- Wheel body for the front axle of an 18 kg robotic mower; a soft tread is moulded round it afterwards.
- Datum: the axis and the wheel's outer face; depths count inward.
- Driver: a steel hexagon, 20 across flats, from depth 16.5 to 30, with a 30 mm flange behind it at depth 30.
- Tread: TPE; needs a rim 232 mm across and 30 wide, and must bond to it without glue.
- Cover: a disc 202 across, set into the outer face. Three notches in its edge, 120° apart, are 17 deep and 20 wide at their inner end, and must be filled by the wheel. Its back lies at depth 16.5 near the hub; six pockets, midway between the 60° lines that start at a notch, reach depth 23.5.
- Load: 178 N on the rim and 5 N m.
- Mud, sun and fertiliser; 16,000 a year.

The tread decides the plastic: it bonds to polypropylene, and 30% glass makes that stiff enough for a wheel. At this volume I mould it.

A solid rim would sink and warp, so it is cored from the inner side and leaves walls of about 3 mm. The three wedges that fill the cover's notches are hollow too. They stand slightly proud of the face.

A 3 mm web closes the inner side, from depth 27 to 30. It leaves 3.5 mm behind the cover's pockets. Six ribs, 2.2 thick, run from hub to rim on the 60° lines, between the pockets, and end at least 1 mm short of the cover's back. They stiffen the web against side loads in turns.

The hub is a hexagon 26.6 across flats, so the wall round the driver is even. Its bore tapers from 20.4 to about 20.1 mm, which gives the core its draft and the driver a close fit at the far end. Inside corners are rounded, R2 in the rim, except the bore's six, which are drawn sharp. Those would concentrate the stress from the driver's torque, so they must get R0.5 before the mould is made; the driver's own corners are R1 and clear that.

The part in CadQuery (millimetres):

```python
"""Front wheel."""

import math
import cadquery as cq

WALL = 3
BLEND = WALL / 2
RIM_BLEND = 2
ROOT = WALL / 4  # radius at the roots of ribs and bosses
FRONT_WHEEL = dict(radius=124, cover=101, notch=17)
WHEEL_WIDTH, LUG, TREAD = 30, 5, 3
HUB_SEAT = -16.5
HEXAGON = 20
SPOKE = 2.2


def polar(r, angle):
    return r * math.cos(math.radians(angle)), r * math.sin(math.radians(angle))


def slope(angle):
    return math.tan(math.radians(angle))


def turned(profile):
    """A half section (r, z) turned about z."""
    return cq.Workplane("XZ").polyline(profile).close().revolve(360, (0, 0, 0), (0, 1, 0))


def peg(d, z0, z1):
    """A round of diameter d from z0 up to z1."""
    return cq.Workplane("XY", origin=(0, 0, z0)).circle(d / 2).extrude(z1 - z0)


def hexagon(flats, z0, z1, draft):
    """A hexagon from z0 up to z1, narrowing toward z1."""
    end = flats - 2 * (z1 - z0) * slope(draft)
    return (
        cq.Workplane("XY", origin=(0, 0, z0))
        .polygon(6, 2 * flats / math.sqrt(3))
        .workplane(offset=z1 - z0)
        .polygon(6, 2 * end / math.sqrt(3))
        .loft(ruled=True)
    )


def rib(x0, x1, z0, z1, thick=2, draft=0.6):
    """A rib along x, rooted at z0."""
    inset = 2 * (z1 - z0) * slope(draft)
    return (
        cq.Workplane("XY", origin=((x0 + x1) / 2, 0, z0))
        .rect(x1 - x0, thick)
        .workplane(offset=z1 - z0)
        .rect(x1 - x0 - inset, thick - inset)
        .loft(ruled=True)
    )


def wedge_line(plane, wheel, grow, corner):
    """The outline of a wedge with a rounded tip, moved outward by grow."""
    tip, end = wheel["cover"] - wheel["notch"], wheel["radius"]
    lean = math.degrees(math.atan(1.05))
    x, y = tip + corner, 10 - corner * slope((90 - lean) / 2)  # centre of the tip's radius
    arc = [polar(corner + grow, angle) for angle in (180, 135 + lean / 2, 90 + lean)]
    (x0, y0), (x1, y1), (x2, y2) = [(x + dx, y + dy) for dx, dy in arc]
    side = y2 + (end - x2) * 1.05
    return (
        plane.moveTo(end, -side)
        .lineTo(x2, -y2)
        .threePointArc((x1, -y1), (x0, -y0))
        .lineTo(x0, y0)
        .threePointArc((x1, y1), (x2, y2))
        .lineTo(end, side)
        .close()
    )


def notches(wheel, z0, z1, grow=0, draft=0, corner=3):
    """The three wedges by which the wheel's rim reaches into its cover."""
    start = wedge_line(cq.Workplane("XY", origin=(0, 0, z0)), wheel, grow, corner)
    end_grow = grow - abs(z1 - z0) * slope(draft)
    wedge = wedge_line(start.workplane(offset=z1 - z0), wheel, end_grow, corner).loft(ruled=True)
    wedges = wedge
    for k in (1, 2):
        wedges = wedges.union(wedge.rotate((0, 0, 0), (0, 0, 1), 120 * k))
    return wedges


def rim_line(wheel):
    """Where tread and wheel meet, from the inner face outward."""
    r = wheel["radius"] - LUG - TREAD
    return [(r, -WHEEL_WIDTH), (r - 0.5, 0)]


def wheel_core(wheel):
    (rim, inner), (rim_face, face) = rim_line(wheel)
    well, floor = wheel["cover"] + 0.6, inner + WALL

    core = turned([(0, inner), (rim, inner), (rim_face, face), (0, face)])

    # raised pads
    core = core.union(notches(wheel, 0.8, -0.5, draft=-10).intersect(peg(2 * rim - 3, -1, 2)))

    # well for the cover
    mouth = well + 0.05
    pocket = turned([(0, floor), (mouth - (2 - floor) * slope(1), floor), (mouth, 2), (0, 2)])
    pocket = pocket.cut(notches(wheel, 3, inner, 0.02, -1))

    def pocket_corner(edge):
        c = edge.Center()
        return c.z < floor + 0.01 or (c.z < 1 and math.hypot(c.x, c.y) > well - 2)

    core = core.cut(pocket.edges().filter(pocket_corner).fillet(BLEND))

    # the rim is cored from inside
    groove = turned([(well + WALL - 0.5, inner), (rim - WALL, inner), (rim - WALL - 1, -WALL), (well + WALL, -WALL)])
    hollows = notches(wheel, -WALL, inner, -WALL, -1, WALL + RIM_BLEND + 0.5)
    coring = groove.union(hollows.intersect(peg(2 * well + 2 * WALL + 4, inner, -WALL)))

    def coring_corner(edge):
        c = edge.Center()
        return inner + 1 < c.z < -WALL - 1 and well < math.hypot(c.x, c.y) < well + 2 * WALL

    coring = coring.edges().filter(coring_corner).fillet(BLEND + WALL)
    coring = coring.edges().filter(lambda e: e.Center().z > -WALL - 0.01).fillet(RIM_BLEND)
    core = core.cut(coring)

    # hub
    core = core.union(hexagon(HEXAGON + 6.6, floor - 1, HUB_SEAT, 0.6))
    hub_root = cq.selectors.BoxSelector((-HEXAGON, -HEXAGON, floor - 0.01), (HEXAGON, HEXAGON, floor + 0.01))
    core = core.edges(hub_root).fillet(BLEND)

    # spokes
    for k in range(6):
        end = well + 0.5 - wheel["notch"] * (k % 2 == 0)
        spoke = rib(13.5, end, floor - 1, HUB_SEAT - 1, SPOKE)
        core = core.union(spoke.rotate((0, 0, 0), (0, 0, 1), 60 * k))

    def spoke_root(edge):
        c = edge.Center()
        angle = math.remainder(math.atan2(c.y, c.x), math.pi / 3)  # from the nearest spoke
        aside = abs(math.hypot(c.x, c.y) * math.sin(angle))
        return floor - 0.1 < c.z < HUB_SEAT - 1.1 and SPOKE / 2 - 0.15 < aside < SPOKE / 2 + 0.05

    core = core.edges().filter(spoke_root).fillet(ROOT)

    return core.cut(hexagon(HEXAGON + 0.4, inner, 0, 0.55))


result = wheel_core(FRONT_WHEEL)
```
